Design the lid of a motor's terminal box. It is opened when the motor is wired up, and keeps sprayed coolant out for the rest of its life (IP55).

Datum: the plane of the box's rim, z = 0, outward.
- The rim is 78 mm square with 5 mm corners and 3 mm wide along its sides, and its sides widen slightly below.
- Four M4 threads at ±34.5 mm both ways, with solid metal in the corners beyond them.
- A rubber gasket of the rim's outline, 1.5 mm thick and cut away at the extreme corners, lies between. It should end up 1.1 to 1.3 mm thick however hard the screws are driven.
- Cable bosses stand out from two sides of the box, from 8 mm below the rim.
- Pan-head screws, head 8 mm across and 3.1 mm high, shouldn't stand proud.
- 20,000 a year.

The lid needs stops, recesses and a skirt in one thin part, which a die casting gives with no machining beyond trimming. I use A380, with draft on the skirt, the recesses and the hollow.

What matters most is the gasket. In each corner beyond the screws, a stop stands 1.2 mm down and lands on the box's solid metal. The 1.5 mm rubber is then squeezed by 20%, and more torque on the screws can't crush it.

A skirt 83 mm across hangs 4.8 mm below the rim with 0.6 to 0.7 mm of clearance, so spray can't strike the gasket's edge directly. It ends over 3 mm short of the cable bosses.

The screw heads sit in corner recesses, 4.2 mm above the rim. Their tops come to 7.3 mm, just under the lid's face at 7.7 mm. Behind the face the middle is hollowed to leave 2.5 mm, which saves metal and keeps the walls nearer to one thickness.

The part in CadQuery (millimetres):

```python
"""Lid. Here z = 0 is its underside, which lies 1.2 mm above the box's rim; z points outward."""

import cadquery as cq

DIE_DRAFT = 1
BOX_W = 78
BOX_R = 5
BOX_WALL = 3
LID_SCREWS, LID_RECESS_R = 69, 4.5
LID_W, LID_CROWN, LID_H, LID_SKIRT, LID_SEAT = 83, 80, 6.5, 6, 3
GASKET_GAP = 1.2


def rounded_square(width, radius):
    return cq.Sketch().rect(width, width).vertices().fillet(radius)


def gasket_stops(play):
    """The corners beyond the lid screws, where the lid seats on the box"""
    side = LID_W - LID_SCREWS + 2 * play
    return cq.Workplane("XY").rarray(LID_W, LID_W, 2, 2).rect(side, side)


def lid_body():
    skirt = (
        cq.Workplane("XY", origin=(0, 0, -LID_SKIRT))
        .placeSketch(rounded_square(LID_W, BOX_R + 2.5))
        .extrude(LID_SKIRT + 1.5, taper=1.5 * DIE_DRAFT)
    )
    crown = (
        cq.Workplane("XY", origin=(0, 0, 1.5))
        .placeSketch(rounded_square(LID_CROWN + 1, BOX_R + 1.5))
        .extrude(LID_H - 1.5, taper=5 * DIE_DRAFT)
    )
    lid = skirt.union(crown).faces(">Z").edges().fillet(1)

    # corner recesses for the screw heads
    recess_sketch = (
        cq.Sketch()
        .rarray(LID_SCREWS + 2 * LID_RECESS_R, LID_SCREWS + 2 * LID_RECESS_R, 2, 2)
        .rect(4 * LID_RECESS_R, 4 * LID_RECESS_R)
        .reset()
        .vertices()
        .fillet(LID_RECESS_R)
    )
    recesses = (
        cq.Workplane("XY", origin=(0, 0, LID_SEAT))
        .placeSketch(recess_sketch)
        .extrude(LID_H, taper=-5 * DIE_DRAFT)
    )
    lid = lid.cut(recesses)

    box_opening = (
        cq.Workplane("XY")
        .workplane(invert=True)
        .placeSketch(rounded_square(BOX_W + 1, BOX_R + 0.5))
        .extrude(LID_SKIRT, taper=-3 * DIE_DRAFT)
    )
    lid = lid.cut(box_opening)

    stops_outline = (
        cq.Workplane("XY")
        .placeSketch(rounded_square(LID_CROWN + 1, BOX_R + 1.5))
        .extrude(-GASKET_GAP)
    )
    lid = lid.union(gasket_stops(0).extrude(-GASKET_GAP).intersect(stops_outline))

    pocket = (
        cq.Workplane("XY")
        .placeSketch(rounded_square(BOX_W - 2 * BOX_WALL, 25))
        .extrude(LID_H - 2.5, taper=5 * DIE_DRAFT)
    )
    return (
        lid.cut(pocket)
        .edges(
            cq.selectors.BoxSelector(
                (-BOX_W / 2, -BOX_W / 2, LID_H - 2.6),
                (BOX_W / 2, BOX_W / 2, LID_H - 2.4),
                boundingbox=True,
            )
        )
        .fillet(1.5)
    )


screw_holes = (
    cq.Workplane("XY", origin=(0, 0, -LID_SKIRT))
    .rarray(LID_SCREWS, LID_SCREWS, 2, 2)
    .circle(2.25)
    .extrude(LID_SKIRT + LID_H)
)

result = lid_body().cut(screw_holes)
```
